Floor part of a 1U rack shelf for three 1.4 kg rectifiers and a controller; 3,000 a year. Millimetres from the middle of its underside's front edge: x right, y back, z up.
- Rectifiers: 115.2 wide at x −100.3, 25.4, 151.1, ending at y 184; keying groove 40 right of centre.
- Controller: 40 wide at x −188.55, underside z 10, M3 screw at z 6.6.
- Cover: front returns 427 apart at y 0–1.21, z 2–39, their bends ending at y 2.42; skirts 434.6 apart to y 261.6, venting at y 181–246 above z 6.6; M3 at y 110, z 20.85.
- Ears: M4 at (y, z) 11.5, 20.85; 40, 13.85; 40, 27.85.
- Dividers, which part and guide the units: 9.5 wide, right faces at x −158.4, −32.7, 93.
- Flush M3 below: x −163.4, −37.7, 88 at y 22, 121; x −119, −50, 19, 209 at y 255.
- Board at z 8: M3 at rectifier centres ±38.5, controller ±14.5, y 200.5; rectifier centres +28, y 227.
- M5 earth studs: x −108.8, 16.9, 142.6, y 240.
- Bonding M3: y 255.5, z 12.85, 28.85.

One sheet, with the dividers screwed to it, can locate all four units, so I punch and fold the base from 1.21 mm aluminium 5052. It is light, and at 3,000 a year needs no hard die.

The walls stand 434.08 mm apart outside, 0.25 mm a side inside the skirts. Lips folded in at their top reach x ±209.2 and guide the outer units with 0.5 to 0.65 mm play; a 12 mm taper leads in. Between y 180 and 247 the walls drop to 6 mm, below the cover's vents. Windows of 50 x 25 mm lighten them where the skirts double them.

The floor supplies the rest by lancing. Keys 12 mm long enter the rectifiers' grooves, and pairs of stops stand at y 184. Four runners carry the controller at z 10; their rear ends are cut free, so the strip draws in instead of stretching. A front tab, relieved at both ends of its bend, has a tapped collar for the controller's screw.

Standoffs, ear nuts and earth studs are clinched, flush with the sheet's outer face.

The part in FreeCAD (millimetres):

```python
"""Base."""

import FreeCAD as App
import Part
from FreeCAD import Vector

WIDTH, DEPTH, HEIGHT = 437, 261.6, 41.7
T = 1.21
MID = HEIGHT / 2
SETBACK = 2 * T  # the walls begin behind the bends of the cover's front returns
RETURN = 5
MOUTH = WIDTH - 2 * RETURN
WALL_TOP = 35.5
NEST = 0.25  # play a side from cover to base
BASE_W = WIDTH - 2 * (T + NEST)
EAR_HOLES = [(11.5, 0), (40, -7), (40, 7)]  # y, z
BAY_PITCH, FIRST_WEB = 125.7, -158.4
DIVIDER_W = 9.5
DIVIDER_HOLE = 5
WEB_X = [FIRST_WEB + i * BAY_PITCH for i in range(3)]
BAY_W = BAY_PITCH - DIVIDER_W
BAY_X = [x + BAY_W / 2 for x in WEB_X]
GUIDE_X, GUIDE_END, GUIDE_LEAD = BAY_X[-1] + BAY_W / 2, 180, 12  # a lip folded in from each wall guides the outer units
STOP_Y, STOP_L, STOP_H, STOP_OFF = 184, 6, 7, 50  # two lanced stops a bay
STOPS = [(x + side * STOP_OFF, STOP_Y + STOP_L / 2) for x in BAY_X for side in (-1, 1)]
KEY_Y, KEY_L, KEY_H, KEY_OFF = 50, 12, 4, 40  # a lanced key runs in a groove under the module, and stops one that is upside down
KEYS = [(x + KEY_OFF, KEY_Y) for x in BAY_X]
TAB_X = (FIRST_WEB - DIVIDER_W - GUIDE_X) / 2
TAB_W, TAB_H, TAB_R, TAB_HOLE = 32, 10, 2.5, 6.6
TAB_SLOT, RELIEF_W, RELIEF_L = 15, 1.5, 4
RUNNER_L, RUNNER_W, RUNNER_H, RUNNER_GAUGE = 17, 5, TAB_H - T, 16
RUNNERS = [(TAB_X + side * RUNNER_GAUGE / 2, y) for y in (50, 150) for side in (-1, 1)]
M3 = 3
M3_CLEAR = 3.4
M4_CLINCH = 5.4
STUD_D = 5
SINK_D = 5.5
SINK_HOLE = 3.9
COLLAR_H = 1
ROW_Y, REAR_Y, REAR_X = (22, 121), 255, (-119, -50, 19, 209)
SIDE_Y = 110
LIGHT_L, LIGHT_H, LIGHT_Y = 50, 25, (SIDE_Y - 35, SIDE_Y + 35)  # windows lighten the base's walls where the skirts double them
SCREW_XY = [(x - DIVIDER_HOLE, y) for x in WEB_X for y in ROW_Y] + [(x, REAR_Y) for x in REAR_X]
SOCKET_Y = STOP_Y + 2
RECTIFIER_W = 84
CONTROLLER_W = 36
FOOT_IN = 3.5
FOOT_Y = 14.5
STANDOFF_D = M4_CLINCH
POST_OFF = 28
POST_Y = 227
SOCKET_POSTS = [(x + side * (w / 2 - FOOT_IN), SOCKET_Y + FOOT_Y)
                for places, w in ((BAY_X, RECTIFIER_W), ([TAB_X], CONTROLLER_W)) for x in places for side in (-1, 1)]
REAR_POSTS = [(x + POST_OFF, POST_Y) for x in BAY_X]
POSTS = SOCKET_POSTS + REAR_POSTS
INLET_X = [x - 35.5 for x in BAY_X]
WALL_LOW = 6
WALL_REAR = 247
FLOOR_STUDS = [(x + 27, 240) for x in INLET_X]
BOND_Y = 255.5
BOND_OFF = 8

# edges of a block by their middles, as fractions of its width, length and height
LOW_SIDES = [(0, 0.5, 0), (1, 0.5, 0)]
ALL_SIDES = LOW_SIDES + [(0, 0.5, 1), (1, 0.5, 1)]
LOW_FRONT = [(0.5, 0, 0)]


def block(width, length, height, origin):
    """A block centred on x, running toward +y and +z from the origin."""
    x, y, z = origin
    return Part.makeBox(width, length, height, Vector(x - width / 2, y, z))


def bent_block(width, length, height, origin, edges, radius):
    """A block centred on x, running toward +y and +z from the origin, with the given edges rounded."""
    x, y, z = origin
    middles = [Vector(x + (u - 0.5) * width, y + v * length, z + w * height) for u, v, w in edges]
    sharp = block(width, length, height, origin)
    bends = [e for e in sharp.Edges if any(e.CenterOfMass.isEqual(m, 1e-5) for m in middles)]
    return sharp.makeFillet(radius, bends)


def channel(width, legs, t, start, end):
    """U section by its outside sizes: the back on z = 0, the legs toward +z, from start to end along y."""
    outer = bent_block(width, end - start, legs, (0, start, 0), LOW_SIDES, 2 * t)
    inner = bent_block(width - 2 * t, end - start, legs, (0, start, t), LOW_SIDES, t)
    return outer.cut(inner)


def prism(points, direction):
    """The closed polygon through the points, extruded."""
    return Part.Face(Part.makePolygon(points + points[:1])).extrude(direction)


def side_holes(places, d):
    """Cutters through both walls at the places (y, z)."""
    return [Part.makeCylinder(d / 2, WIDTH, Vector(-WIDTH / 2, y, z), Vector(1, 0, 0)) for y, z in places]


def floor_holes(places, d):
    return [Part.makeCylinder(d / 2, T, Vector(x, y, 0)) for x, y in places]


def lances(body, places, length, height):
    """Tabs along the depth, cut from the floor on three sides and turned upright."""
    openings = [Part.makeBox(height, length, T, Vector(x, y - length / 2, 0)) for x, y in places]
    tabs = [Part.makeBox(T, length, height + T / 2, Vector(x - T / 2, y - length / 2, 0)) for x, y in places]
    return body.cut(openings).fuse(tabs)


# along the bays the walls have lips
guide_l = GUIDE_END - SETBACK
body = bent_block(BASE_W, guide_l, WALL_TOP, (0, SETBACK, 0), ALL_SIDES, 2 * T)
body = body.cut(bent_block(BASE_W - 2 * T, guide_l, WALL_TOP - 2 * T, (0, SETBACK, T), ALL_SIDES, T))
body = body.cut(block(2 * GUIDE_X, guide_l, 2 * T, (0, SETBACK, WALL_TOP - T)))

# their lead-ins
lead_in = prism(
    [
        Vector(-MOUTH / 2, SETBACK, WALL_TOP),
        Vector(MOUTH / 2, SETBACK, WALL_TOP),
        Vector(GUIDE_X, SETBACK + GUIDE_LEAD, WALL_TOP),
        Vector(-GUIDE_X, SETBACK + GUIDE_LEAD, WALL_TOP),
    ],
    Vector(0, 0, -T),
)
body = body.cut(lead_in)

for start, end, height in ((GUIDE_END, WALL_REAR, WALL_LOW), (WALL_REAR, DEPTH, WALL_TOP)):
    body = body.fuse(channel(BASE_W, height, T, start, end))

windows = [block(WIDTH, LIGHT_L, LIGHT_H, (0, y - LIGHT_L / 2, (WALL_TOP - LIGHT_H) / 2)) for y in LIGHT_Y]
body = body.cut(windows)

# the floor runs on to the front between the cover's returns
front = block(MOUTH, SETBACK, T, (0, 0, 0)).cut(block(TAB_W, SETBACK, T, (TAB_X, 0, 0)))
body = body.fuse(front)

# controller tab
tab = bent_block(TAB_W, RELIEF_L, TAB_H, (TAB_X, 0, 0), LOW_FRONT, 2 * T)
tab = tab.cut(bent_block(TAB_W, RELIEF_L, TAB_H, (TAB_X, T, T), LOW_FRONT, T))
corners = [e for e in tab.Edges
           if e.CenterOfMass.z > TAB_H - 0.01 and abs(e.CenterOfMass.x - TAB_X) > TAB_W / 2 - 0.01]
tab = tab.makeFillet(TAB_R, corners)

reliefs = []
for side in (-1, 1):
    x = TAB_X + side * (TAB_W + RELIEF_W) / 2
    r = RELIEF_W / 2
    a, b = Vector(x - r, 0, 0), Vector(x + r, 0, 0)
    c, d = Vector(x + r, RELIEF_L - r, 0), Vector(x - r, RELIEF_L - r, 0)
    outline = Part.Wire([
        Part.LineSegment(a, b).toShape(),
        Part.LineSegment(b, c).toShape(),
        Part.Arc(c, Vector(x, RELIEF_L, 0), d).toShape(),
        Part.LineSegment(d, a).toShape(),
    ])
    reliefs.append(Part.Face(outline).extrude(Vector(0, 0, SETBACK)))
tab_slot = block(TAB_SLOT, SETBACK, SETBACK, (TAB_X, 0, 0))
body = body.fuse(tab).cut(reliefs).cut(tab_slot)

# Drawn collars, tapped M3, standing on the sheet. With about four turns of thread they take 0.5 Nm.
collar_r = (M3 + T) / 2
body = body.fuse(Part.makeCylinder(collar_r, COLLAR_H, Vector(TAB_X, T, TAB_HOLE), Vector(0, 1, 0)))
for side in (-1, 1):
    wall = Vector(side * (BASE_W / 2 - T), SIDE_Y, MID)
    body = body.fuse(Part.makeCylinder(collar_r, COLLAR_H, wall, Vector(-side, 0, 0)))
body = body.cut(Part.makeCylinder(M3 / 2, COLLAR_H + T, Vector(TAB_X, 0, TAB_HOLE), Vector(0, 1, 0)))
body = body.cut(side_holes([(SIDE_Y, MID)], M3))

# Runners: strips cut from the floor, and raised until their upper faces follow the points
root = -RUNNER_L / 2  # a runner's rear end is free, so it draws in as it rises
top = [(root, 0), (root + RUNNER_H, RUNNER_H), (-root - RUNNER_H * (2 ** 0.5 - 1), RUNNER_H)]
body = body.cut([block(RUNNER_W, RUNNER_L, T, (x, y + root, 0)) for x, y in RUNNERS])
for x, y in RUNNERS:
    section = [(u, z - T) for u, z in top] + top[::-1]
    runner = prism([Vector(x - RUNNER_W / 2, y + u, T + z) for u, z in section], Vector(RUNNER_W, 0, 0))
    body = body.fuse(runner)

body = lances(body, STOPS, STOP_L, STOP_H)
body = lances(body, KEYS, KEY_L, KEY_H)

# Floor screws, countersunk from below
sinks = [Part.makeCone(SINK_D / 2, SINK_HOLE / 2, (SINK_D - SINK_HOLE) / 2, Vector(x, y, 0)) for x, y in SCREW_XY]
body = body.cut(floor_holes(SCREW_XY, SINK_HOLE)).cut(sinks)

body = body.cut(floor_holes(POSTS, STANDOFF_D))
body = body.cut(floor_holes(FLOOR_STUDS, STUD_D))
body = body.cut(side_holes([(y, MID + z) for y, z in EAR_HOLES], M4_CLINCH))
body = body.cut(side_holes([(BOND_Y, MID - BOND_OFF), (BOND_Y, MID + BOND_OFF)], M3_CLEAR))

result = body.removeSplitter()
Part.show(result)
```
